We need a shelf across a survey drone's hull for its power board and two satellite receivers. Measure x from the centreline, positive to the left, and y aft from the aircraft's datum.

Two upright plates, 3 mm thick, have their inner faces at x ±60.5. Each has two slots, at y 91.9 to 122.1 and 199.9 to 230.1, 2.3 mm high. A frame closes the space behind at y 260.5.

The board stands 8 mm above the shelf's underside on M3 posts at x ±45, y 93 and 171. The receivers use posts at (13, 211), (41, 233), (-41, 211) and (-13, 233). Two 2.5 mm leads with plugs must pass from below, at (0, 191) and (12, 195). The camera's 3 mm supply lead goes down between the shelf and the frame, near x 9.

Allow 0.4 kg on the shelf and 6 g in a hard landing, so 24 N. The space is dry. We build 120 a year.

The shelf is flat, fits into four slots and must hold eight threaded posts. I laser-cut it from 1.5 mm 5052-H32 sheet, which is ductile enough for self-clinching standoffs. They press into 4.2 mm holes, so there are no loose nuts under the board.

The body is 120.8 mm wide, which leaves 0.1 mm to each side plate. Four tabs, 30 mm long, reach 3 mm further and fill the plates' thickness. Tabs and glue then carry the 24 N, without brackets.

The body runs from y 84 to 242, which leaves 6.9 mm of metal between the outermost post holes and the front and rear edges.

Two windows save weight. The one under the board is 68 x 72 mm. The rear one, 80 x 18 mm, spans y 182 to 200 and is also the way for both leads and their plugs. A 14 mm bar remains between the windows. Their corners have 8 mm radii, and the sheet is deburred because leads touch it. Deburring alone isn't enough at the rear window: the lead at y 195 hangs only 3.8 mm from its edge, and vibration would chafe it on the bare metal. Before the leads go in, I line this window with slotted nylon edging for 1.5 mm sheet; at 2 mm a side, it leaves 14 mm for leads and plugs. The camera's supply lead passes close below the shelf's rear edge and can swing against it, so the same edging is glued on there from x 0 to 30; it leaves 16.5 mm to the frame. Both pieces, 182 and 30 mm long, are cut from bought strip and fitted after the posts are pressed in, so the program draws the sheet alone.

CAD program (OpenSCAD, mm):

```openscad
// Deck.

$fn = 96;

PLY = 3;
BOND = 0.1;
SIDES = [1, -1];  // left, right
SIDE_X = 62;
DECK_T = 1.5;
DECK_TABS = [[92, 122], [200, 230]];
BOARD_Y = 132;
BOARD_HOLES = [45, 39];
RECEIVER_AT = [27, 222];
RECEIVER_HOLES = [14, 11];

BOARD_POSTS = [for (b = [-1, 1], a = SIDES) [a * BOARD_HOLES[0], BOARD_Y + b * BOARD_HOLES[1]]];
RECEIVER_POSTS = [for (side = SIDES, k = [-1, 1])
    [side * RECEIVER_AT[0] + k * RECEIVER_HOLES[0], RECEIVER_AT[1] + k * RECEIVER_HOLES[1]]];

half = SIDE_X - PLY / 2 - BOND;

// A rectangle with rounded corners, given by its limits.
module window(x0, x1, y0, y1, r) {
    translate([x0 + r, y0 + r])
        offset(r = r)
            square([x1 - x0 - 2 * r, y1 - y0 - 2 * r]);
}

module holes(places, d) {
    for (p = places)
        translate(p)
            circle(d = d);
}

linear_extrude(height = DECK_T)
    difference() {
        union() {
            window(-half, half, DECK_TABS[0][0] - 8, DECK_TABS[1][1] + 12, 4);  // nylon edging is glued to the rear edge from x 0 to 30
            for (tab = DECK_TABS)
                translate([-half - PLY, tab[0]])
                    square([2 * (half + PLY), tab[1] - tab[0]]);
        }
        window(-34, 34, BOARD_Y - 36, BOARD_Y + 36, 8);
        window(-40, 40, BOARD_Y + 50, BOARD_Y + 68, 8);  // lined with nylon edging, for the leads
        holes(concat(BOARD_POSTS, RECEIVER_POSTS), 4.2);
    }
```
